Where the lead leaves a hobby servo, it needs protection from tugs and sharp bends. Design the piece that sits in the case wall there.

The datum is the wall's outer face, at the centre of its opening. The wall is 0.9 mm thick. The opening is a notch 5 mm wide and 3.6 mm high, open at the bottom until a lid closes it. The lid is flat under the wall and flush with its outer face; right behind the wall it is hollowed 0.9 mm deep, over a width of 6.8 mm. The lead is a flat ribbon of three cores, each 1.2 mm across, so 3.6 x 1.2 mm, and it runs straight through the middle. Inside there are 2 mm from the wall's outer face to the circuit board. Outside, stay within 6 mm of the wall, under the servo's mounting ear.

The piece is threaded onto the lead before soldering and goes into the notch from below. It should keep dust out and pass a pull on the lead to the case, not to the solder joints. We build 200,000 servos a year with one each.

Gripping, sealing and bending all call for a soft material, so this is a TPE moulding, with a slide in the mould to form the lead's passage.

The passage is 3.5 x 1.1 mm, 0.1 mm less than the ribbon each way, so it stretches over the lead and holds by friction. The neck is as wide as the notch but 4.1 mm high in a 3.6 mm opening. Closing the lid squeezes it by 0.5 mm, which seals the notch and tightens the grip.

Shoulders 6.5 x 4.6 mm stand on both sides of the wall and stop the piece from being pulled out or pushed in. The neck between them is 0.95 mm long for the 0.9 mm wall. The inner collar is 0.9 mm thick and ends 1.85 mm from the outer face, short of the board.

Outside, the body tapers over 4 mm to 6 x 2.8 mm. It bends more easily toward the tip, so the lead curves gradually. The pull it withstands is to be tested.

The part in build123d (millimetres):

```python
"""Strain relief. The case wall lies between x = 0 and x = WALL; the passage is stretched over the lead, and the bottom cover squeezes the neck."""

from build123d import *

WALL = 0.9
FIT = 0.05
CORE_D = 1.2
NOTCH_W, NOTCH_H = 5, 3.6
COLLAR, COLLAR_T, SQUEEZE, GRIP = 0.5, 0.9, 0.5, 0.1
PASSAGE = (3 * CORE_D - GRIP, CORE_D - GRIP)
RELIEF_L, RELIEF_TIP_W, RELIEF_TIP_H = 4, 6, 2.8

collar_w, collar_h = RELIEF_TIP_W + COLLAR, NOTCH_H + 2 * COLLAR
with BuildPart() as relief:
    with BuildSketch(Plane.YZ.offset(-RELIEF_L)):
        RectangleRounded(RELIEF_TIP_W, RELIEF_TIP_H, WALL)
    with BuildSketch(Plane.YZ):
        RectangleRounded(collar_w, collar_h, WALL)
    loft(ruled=True)
    with BuildSketch(Plane.YZ):
        Rectangle(NOTCH_W, NOTCH_H + SQUEEZE)
    extrude(amount=WALL + FIT)
    with BuildSketch(Plane.YZ.offset(WALL + FIT)):
        RectangleRounded(collar_w, collar_h, COLLAR)
    extrude(amount=COLLAR_T)
    with BuildSketch(Plane.YZ):
        SlotOverall(*PASSAGE)
    extrude(amount=RELIEF_L, both=True, mode=Mode.SUBTRACT)

result = relief.part
```
